Design the foot by which a small forklift's welded mast stands on its base plate. The mast must come off for repair and go back to the same place.

Datum: x rearward from the front edges of the mast's side plates, y from the centreline, z from the base plate's top.
- Side plates: inner faces at y ±116, from x 0 to 115, standing on the base.
- Mast plate: x 99 to 118, stands on the foot.
- Wheel reducers pass over it at z 19, from x 30 to 94 and y ±38 outward.
- Rubber buffers stand on the base from x 143 on.
- The base is 19 mm steel and may be drilled and tapped.

A support leg, part of the base, pushes up with 3.5 kN at x 557, and the foot has to hold that moment. We build 300 trucks a year.

The leg tries to lever the base off the mast about the foot's rear edge, so the foot should be long and its front bolts far forward. It fills the space between the side plates and runs back to x 142, just short of the buffers.

The reducers leave 19 mm of height. I use 15.88 mm S355 plate, laser-cut and welded into the mast, which leaves 3 mm. No bolt head fits under a reducer, so the eight M12 bolts stand in two rows, at x 15 ahead of them and x 130 behind the mast plate.

The moment about the rear edge is 3.5 kN × 415 mm = 1.45 kN·m. The front row, 127 mm away, holds it with 11.4 kN, or 2.9 kN a bolt: little for an M12.

The 13.5 mm bolt holes don't locate anything. Two 10 mm dowel holes, one in each bolt row and diagonally opposite, bring the mast back to its place; they are reamed after welding.

CAD program (build123d, mm):

```python
"""Mast foot. The brief's x 0 lies at x 262 here; z = 0 is the base plate's top."""

from functools import cache
from build123d import *

PLATE_16 = 15.88
CLEAR = {3: 3.4, 4: 4.5, 5: 5.5, 6: 6.6, 8: 9, 10: 11, 12: 13.5}  # ISO 273 medium
MAST_Y = 116
MAST_FRONT_X = 262
FOOT_END_X = 405
FOOT_BOLTS = [(277, y) for y in (-96, -32, 32, 96)] + [(392, y) for y in (-96, -32, 32, 96)]
FOOT_DOWELS = [(277, -64), (392, 64)]


def profile(*corners, mode=Mode.ADD):
    """Adds a polygon to the open sketch; a third number rounds that corner."""
    face = Face(Wire.make_polygon([corner[:2] for corner in corners]))
    for x, y, radius in (corner for corner in corners if len(corner) > 2):
        face = face.fillet_2d(radius, [face.vertices().sort_by_distance((x, y, 0))[0]])
    add(face, mode=mode)


def holes(points, d):
    """Round holes in the open sketch."""
    with Locations(*points):
        Circle(d / 2, mode=Mode.SUBTRACT)


@cache
def make_mast_foot():
    with BuildPart() as part:
        with BuildSketch():
            profile((MAST_FRONT_X, -MAST_Y), (FOOT_END_X - 1, -MAST_Y, 8), (FOOT_END_X - 1, MAST_Y, 8), (MAST_FRONT_X, MAST_Y))
            holes(FOOT_BOLTS, CLEAR[12])
            holes(FOOT_DOWELS, 10)
        extrude(amount=PLATE_16)
    return part.part


result = make_mast_foot()
```
